A seed drill's press wheel trails between two arms, and this is the left one. Measured rearward and up from its pivot, the wheel's axle is at (119, −52) mm and is held by an M6 screw. A soil blade lies against the arm's inner face, with M4 screws at (95, −47) and (105, −58). The arm swings through 21 degrees on a fixed bronze bush of 13.9 mm, between shoulders 6 mm apart. The wheel is 90 mm across, and the arm must stay well inside its tread. A side push of 50 N at the axle is the worst load, since the spring acts on the other arm. Soil and wet reach it all the time. Two robots a year need one each.

Pivot and axle are 130 mm apart, so a straight flat strip does the job. I take 5 mm S235, laser-cut and painted. In the 6 mm between the shoulders it keeps 1 mm of play, which allows for paint and rolled thickness.

The side push bends the strip the weak way, and the worst place is the pivot hole. The strip is 30 mm wide and the hole 14 mm, which leaves 16 mm: 50 × 130 / (16 × 5² / 6) = 97 MPa, against a yield of 235.

The strip isn't centred on the line from pivot to axle. It reaches 12 mm above it and 18 mm below, because the blade's screws lie up to 11 mm below that line and need metal round them. It ends 9 mm past the axle, far inside the wheel's 45 mm radius. The pivot hole is reamed for the bush, and the small holes are drilled.

CAD program (FreeCAD, mm):

```python
"""Left trailing arm."""

import math
import FreeCAD as App
import Part
from FreeCAD import Vector

CLEAR = {3: 3.4, 4: 4.5, 5: 5.5, 6: 6.6, 8: 9, 10: 11, 12: 12.2}


def heading(a, b):
    return math.degrees(math.atan2(b[1] - a[1], b[0] - a[0]))


TRAIL_PIVOT = (1271, 80)
PRESS_WHEEL = (1390, 28)
TRAIL_T = 5
TRAIL_EDGES = (-18, 12)
TRAIL_ENDS = (12, 9)
TRAIL_BORE = 14
BLADE_SCREWS = [(1366, 33), (1376, 22)]


def from_origin(points, origin):
    return [(p[0] - origin[0], p[1] - origin[1]) for p in points]


ORIGIN = (0, 0)


def make_left_trailing_arm():
    length = TRAIL_ENDS[0] + math.dist(TRAIL_PIVOT, PRESS_WHEEL) + TRAIL_ENDS[1]
    width = TRAIL_EDGES[1] - TRAIL_EDGES[0]
    arm = Part.makeBox(length, width, TRAIL_T, Vector(-TRAIL_ENDS[0], TRAIL_EDGES[0], 0))
    arm = arm.makeFillet(2, [e for e in arm.Edges if e.BoundBox.ZLength > TRAIL_T / 2])
    arm = arm.rotated(Vector(0, 0, 0), Vector(0, 0, 1), heading(TRAIL_PIVOT, PRESS_WHEEL))

    holes = [
        (TRAIL_BORE, [ORIGIN]),
        (CLEAR[6], from_origin([PRESS_WHEEL], TRAIL_PIVOT)),
        (CLEAR[4], from_origin(BLADE_SCREWS, TRAIL_PIVOT)),
    ]
    for dia, places in holes:
        for x, y in places:
            arm = arm.cut(Part.makeCylinder(dia / 2, TRAIL_T + 2, Vector(x, y, -1)))
    return arm


result = make_left_trailing_arm()
Part.show(result)
```
